Two of these go into each toy, 200,000 a year: one as an idler, one to turn a pair of driven wheels. Put the datum at the gear's back face, x along the shaft.

The shaft is 1.5 mm steel, knurled, with a collar 2.8 mm across that must stop the gear; the collar's near face is at x = 3.6 mm. The idler is driven by a 10-tooth pinion at 8.55 mm centres, lying from x = -0.9 to 1.7. It drives its twin at 12.05 mm and a 36-tooth gear at 15.05 mm, lying from x = -1.0 to 1.8. All are module 0.5, 20 degrees, with 0.05 mm of clearance in the centres. On the pinion's axis also turns a wheel 15 mm across, from x = -2.1 to -0.9.

Speed is 43 rpm. Stalled, the pinion pushes with 1.6 N and the wheel shaft takes 7 mN m.

The centres fix the count: 8.5 mm at module 0.5 means 34 teeth together, less the pinion's 10, so 24. Two of 24 give 12 mm, which fits the twin.

The 15 mm wheel comes within 8.55 - 7.5 = 1.05 mm of this axis, just behind the back face. Nothing much thicker than the shaft fits there, so the hub goes forward only. It is 3.6 mm long, ends on the collar and thereby sets the gear's place. At 3.6 mm across it leaves about 1 mm of wall round the shaft.

The bore is 1.48 mm, a light press of 0.02 mm, because the knurl carries the wheel torque. A 0.3 mm lead-in starts it straight.

The teeth are 1.4 mm wide, inside both mating faces. Acetal suits dry meshes, and injection moulding forms teeth, hub and bore in one half of the mould. The gate sits in a 0.3 mm well in the back.

The part in build123d (millimetres):

```python
"""Axle gear."""

import functools
import math
from build123d import *

SIDE, PLAN, FRONT = Plane.YZ, Plane.XY, Plane.XZ


def polar(start, length, angle):
    return start[0] + length * math.cos(math.radians(angle)), start[1] + length * math.sin(math.radians(angle))


def bearing(start, end):
    return math.degrees(math.atan2(end[1] - start[1], end[0] - start[0]))


RIB_DRAFT = 0.6
KEYED_GRIP = 0.02
LEAD_IN = 0.3
GATE_WELL_D, GATE_WELL_DEPTH = 2.0, 0.3  # sinks a gate's stub under a face that runs
MODULE = 0.5
PRESSURE_ANGLE = 20
BACKLASH = 0.06
AXLE_TEETH = 24
WIRE_D = 1.5
AXLE_GEAR_FACE, AXLE_HUB_D, AXLE_HUB_LENGTH, AXLE_GATE_R = 1.4, 3.6, 3.6, 3.5


def moved_in(corners, inset):
    """The same corners with every side moved in by inset."""
    out = []
    for before, corner, after in zip(corners[-1:] + corners[:-1], corners, corners[1:] + corners[:1]):
        way_in = bearing(before, corner)
        turn = (bearing(corner, after) - way_in + 180) % 360 - 180
        radius = corner[2] if len(corner) > 2 else 0
        radius = radius and max(radius - math.copysign(1, turn) * inset, 0.2)
        out.append((*polar(corner, inset / math.cos(math.radians(turn / 2)), way_in + turn / 2 + 90), radius))
    return out


def outline(corners, plane=PLAN, inset=0):
    """The sketch of an outline."""
    corners = moved_in(corners, inset)
    with BuildSketch() as sketch:
        Polygon(*[corner[:2] for corner in corners], align=None)
        for u, v, radius in corners:
            if radius:
                fillet(sketch.vertices().sort_by_distance((u, v, 0))[0], radius)
    return plane * sketch.sketch.face()


def peg(at, d, start, end, lean=0, plane=SIDE, lead=0, mouth=0):
    """A round boss, pin or hole, d across at its start; lead chamfers its far end, and mouth flares its start."""
    length, way = abs(end - start), math.copysign(1, end - start)
    tip = tapered(d, length, lean) / 2
    foot = [(d / 2 + mouth, 0), (d / 2, mouth)] if mouth else [(d / 2, 0)]
    nose = [(tip, length - lead), (tip - lead, length)] if lead else [(tip, length)]
    axis = Plane(plane.from_local_coords((*at, start)), plane.x_dir, plane.z_dir * way)
    with BuildPart() as part:
        revolve(outline([(0, 0), *foot, *nose, (0, length)], axis * FRONT), Axis(axis.origin, axis.z_dir))
    return part.part


def tapered(size, length, lean=RIB_DRAFT):
    """What draft leaves of a size after that length."""
    return size - 2 * length * math.tan(math.radians(lean))


def gate_well(radius):
    return peg((radius, 0), GATE_WELL_D, 0, GATE_WELL_DEPTH, lead=GATE_WELL_DEPTH / 2)


@functools.cache
def teeth(count, shift=0):
    """The sketch of an involute spur gear, with a tooth on the y axis."""
    pitch = count * MODULE / 2
    base, tip, root = pitch * math.cos(math.radians(PRESSURE_ANGLE)), pitch + (1 + shift / 2) * MODULE, pitch - (1.25 - shift) * MODULE
    thick = (math.pi / 2 + 2 * shift * math.tan(math.radians(PRESSURE_ANGLE))) * MODULE - BACKLASH
    involute = lambda r: math.degrees(math.tan(a := math.acos(min(base / r, 1))) - a)
    half = lambda r: math.degrees(thick / 2 / pitch) + involute(pitch) - involute(r)
    flank = lambda r, side: polar((0, 0), r, side * half(r))
    with BuildSketch() as tooth:
        with BuildLine():
            Polyline(flank(base, 1), flank(root - 0.1, 1), flank(root - 0.1, -1), flank(base, -1))
            for side in (-1, 1):
                ThreePointArc(flank(base, side), flank(pitch + MODULE / 5, side), flank(tip, side))
            Line(flank(tip, -1), flank(tip, 1))
        make_face()
    with BuildSketch() as gear:
        Circle(root)
        with PolarLocations(0, count):
            add(tooth.sketch)
    return SIDE * gear.sketch.face()


with BuildPart() as gear:
    extrude(teeth(AXLE_TEETH), AXLE_GEAR_FACE, dir=(1, 0, 0))
    add(peg((0, 0), AXLE_HUB_D, 0, AXLE_HUB_LENGTH, lead=0.2))
    add([peg((0, 0), WIRE_D - KEYED_GRIP, AXLE_HUB_LENGTH, 0, mouth=LEAD_IN), gate_well(AXLE_GATE_R)], mode=Mode.SUBTRACT)

result = gear.part
```
